At its dock the scrubber takes charge and water through one fitting on its metal front panel. Design the fitting's body. Zero is its centre on the panel's face; sizes are across and up.

- Two copper bars, 56 x 16 x 10 mm, at 31 and 66 up. Each has M4 threads 16 to either side and an M5 thread in the middle. A 12 mm sleeve runs back from the middle to the cable.
- Behind the bars the panel is open, 64 x 56 mm, centred 48.5 up.
- A water window, 100 x 52 mm, centred 26 down, also cut in the panel.
- Panel holes for 3.5 mm tapping screws at 66 across and 68 up and down.

The dock presses each bar with 20 N. The bars carry 64 A at up to 29 V, must be insulated from the panel, and sit just above splashing water. 300 a year, without a mould.

The body has to insulate, hold the bars and frame the window, with bosses on its back. Printed PA12 does this in one piece without a tool.

It is 156 x 173 mm and 10 mm deep. The front is sunk by 3 mm, and a raised frame round the window keeps running water off the floor of that recess. The bars sit on the same floor and stand 7 mm proud of the rim, so the dock meets copper first. They are 19 mm apart.

From behind I core it by 4.5 mm, which leaves a 2.5 mm skin and saves powder. Bosses stay round the M4 screws and at the four corners. Half the dock's 40 N bends the skin from the rim to the bars' ends, 38 mm away: about 10 MPa over a strip 75 mm wide.

The coring also leaves a wall 4 mm thick all round the window, right back to the panel, and a bead of sealant goes under it at assembly. Without this wall there would be a 4.5 mm gap between skin and panel, through which water could splash up to the live sleeves, only 25 mm above the window.

Holes of 14 mm let the 12 mm sleeves touch the copper directly, so the cable's clamping force never rests on plastic that would creep.

The part in FreeCAD (millimetres):

```python
"""Dock insert."""

import math

import FreeCAD as App
import Part
from FreeCAD import Vector

SIDES = (-1, 1)  # left, right
CLEAR = {3: 3.4, 4: 4.5, 5: 5.5, 6: 6.6, 8: 9}  # clearance holes
INSERT_SCREWS = (66, 68)
CONTACT_Y = (31, 66)
FILL_WINDOW = (100, 52, -26)


def whole(half):
    """An outline from its right half."""
    return [*half, *((-p[0], *p[1:]) for p in reversed(half) if p[0])]


def paired(points):
    return [(side * p[0], *p[1:]) for side in SIDES for p in points]


def corners(x, y):
    return [(-x, -y), (x, -y), (x, y), (-x, y)]


def octagon(width, height, corner, x=0, y=0):
    w, h = width / 2, height / 2
    return [(x + a, y + b) for a, b in whole([(w - corner, -h), (w, corner - h), (w, h - corner), (w - corner, h)])]


def outline(points, z=0):
    """A closed wire through the points, at height z."""
    return Part.makePolygon([Vector(x, y, z) for x, y in [*points, points[0]]])


def prism(points, depth):
    return Part.Face(outline(points)).extrude(Vector(0, 0, depth))


def rounded_box(width, height, depth, radius, y):
    """A box centred on (0, y), with radii in its upright edges."""
    box = Part.makeBox(width, height, depth, Vector(-width / 2, y - height / 2, 0))
    upright = [e for e in box.Edges if e.BoundBox.ZLength > depth / 2]
    return box.makeFillet(radius, upright)


def rod(diameter, z0, z1, at):
    return [Part.makeCylinder(diameter / 2, z1 - z0, Vector(x, y, z0)) for x, y in at]


width, height, y = FILL_WINDOW
contacts = paired([(16, contact_y) for contact_y in CONTACT_Y])
screws = corners(*INSERT_SCREWS)

piece = prism(whole([(58, -86), (78, -66), (78, 87)]), 10)

# the recess in the front slopes in by 3 all round
recess = Part.makeLoft([
    outline(octagon(114, 142, 12 - 3 * (2 - math.sqrt(2)), 0, 4), 7),
    outline(octagon(120, 148, 12, 0, 4), 10),
], True)
piece = piece.cut(recess)
piece = piece.cut(prism(octagon(132, 156, 20, 0, 2), 4.5))  # cored from behind, but for the bosses and the window's wall

frame = rounded_box(width + 8, height + 8, 10, 4, y)  # the window's frame and wall, sealed to the panel
bosses = rod(10, 0, 7, contacts) + rod(8, 0, 7, screws)
piece = piece.multiFuse([frame] + bosses).removeSplitter()

piece = piece.cut(rounded_box(width, height, 10, 3, y))
holes = rod(CLEAR[4], 0, 7, contacts)
holes += rod(14, 0, 7, [(0, contact_y) for contact_y in CONTACT_Y])  # the cable lugs bear on the bars through copper sleeves
holes += rod(2.8, 0, 8.5, screws)
for hole in holes:
    piece = piece.cut(hole)

result = piece.removeSplitter()
Part.show(result)
```
